- Joins tread, magnet ring and both covers of a powered wheel.
- Datum: mid-width, positive toward the axle's thread.
- Tread: bonded outside, 165 mm across and 56 mm wide, cast in place.
- Covers: 136 mm across, seated on faces at plus and minus 28. Their spigots reach in to plus and minus 23.5, 111.96 mm across on the positive side and 109.96 mm on the other. Each has an O-ring of 1.5 mm cord between 25 and 27.
- Six M4 screws a side on a 120 mm circle; each reaches 7 mm in.
- Magnet ring: steel, 111.6 mm outside, -23 to 23, put in from the positive side. A knurled band on its outside, 12 mm wide, keys it to the rim when the wheel is hot. The ring must not slip at 25 N m.
- Loads: 1,960 N radial, 1,372 N sideways.
- The bare rim may be heated to 180 °C. The whole wheel should stay light.
- 5,000 a year.

The steel ring already carries the magnetic flux, so the rim can be light: aluminium 6061-T6, turned from tube. All three inner seats are bored in one chucking, which keeps bearings and magnets on one axis.

- From the positive side the bore steps down: 112 mm for the cover, 111.5 mm for the ring, 110 mm for the other cover. The ring passes the first seat without scraping the O-ring's surface, and stops on the last step.
- The ring has 0.1 mm of interference. At 180 °C the seat grows by 23e-6 × 160 × 111.5 = 0.4 mm, so the ring drops in. In service the aluminium outgrows the steel by (23 - 12)e-6 × 111.5 = 0.0012 mm per degree, so the shrink fit has let go by about 100 °C; from there the ring's knurled band, which bites into the seat as the rim cools, has to carry the 25 N m.
- Both cover seats have a 0.5 x 1 mm lead-in for the O-rings.
- The outside is 136 mm, flush with the covers. Three grooves, 4 mm wide and 1.5 mm deep, key the tread against side loads.
- The M4 threads are 8.5 mm deep and leave 2 mm of wall to the 112 mm bore.

CAD program (FreeCAD, mm):

```python
"""Rim."""

import FreeCAD as App
import Part
from FreeCAD import Vector
import math

WIDTH = 56
FACE_Z = WIDTH / 2
RIM_D = 136
BOND_GROOVES, BOND_W, BOND_DEPTH = (-16, 0, 16), 4, 1.5  # key the tread to the rim
RIM_BORE, RIM_STEP_BORE = 112, 110  # seats of the shaft cover and the closed cover
RING_SEAT_D = 111.5  # the rotor ring and its knurl pass clear of the shaft cover's sealing seat
LEAD_IN = 0.5
SCREWS, SCREW_CIRCLE = 6, 120
SCREW_D = 4
TAP_DRILL, TAP_DEPTH, DRILL_DEPTH = 3.3, 8.5, 11.5
RING_Z = 23


def outline(points):
    """A closed face through points (radius, z)."""
    corners = [Vector(x, 0, z) for x, z in points]
    return Part.Face(Part.makePolygon(corners + corners[:1]))


def ring_section(inside, outside, z0, z1):
    return outline([(inside / 2, z0), (outside / 2, z0), (outside / 2, z1), (inside / 2, z1)])


def rim_bore():
    """From the shaft side: the seats of the cover and the rotor ring, the ring's shoulder, the seat of the closed cover."""
    wide, ring, narrow = RIM_BORE / 2, RING_SEAT_D / 2, RIM_STEP_BORE / 2
    return [(wide + LEAD_IN, FACE_Z), (wide, FACE_Z - 2 * LEAD_IN), (wide, RING_Z), (ring, RING_Z - LEAD_IN), (ring, -RING_Z), (narrow, -RING_Z),
            (narrow, -FACE_Z + 2 * LEAD_IN), (narrow + LEAD_IN, -FACE_Z)]


def revolve(face):
    return face.revolve(Vector(0, 0, 0), Vector(0, 0, 1), 360)


rim = revolve(outline([*rim_bore(), (RIM_D / 2, -FACE_Z), (RIM_D / 2, FACE_Z)]))
for z in BOND_GROOVES:
    rim = rim.cut(revolve(ring_section(RIM_D - 2 * BOND_DEPTH, RIM_D + 2, z - BOND_W / 2, z + BOND_W / 2)))
for side in (1, -1):
    for i in range(SCREWS):
        angle = 2 * math.pi * i / SCREWS
        position = Vector(SCREW_CIRCLE / 2 * math.cos(angle), SCREW_CIRCLE / 2 * math.sin(angle), side * FACE_Z)
        inward = Vector(0, 0, -side)
        rim = rim.cut(Part.makeCylinder(SCREW_D / 2, TAP_DEPTH, position, inward))
        rim = rim.cut(Part.makeCylinder(TAP_DRILL / 2, DRILL_DEPTH, position, inward))

result = rim
Part.show(result)
```
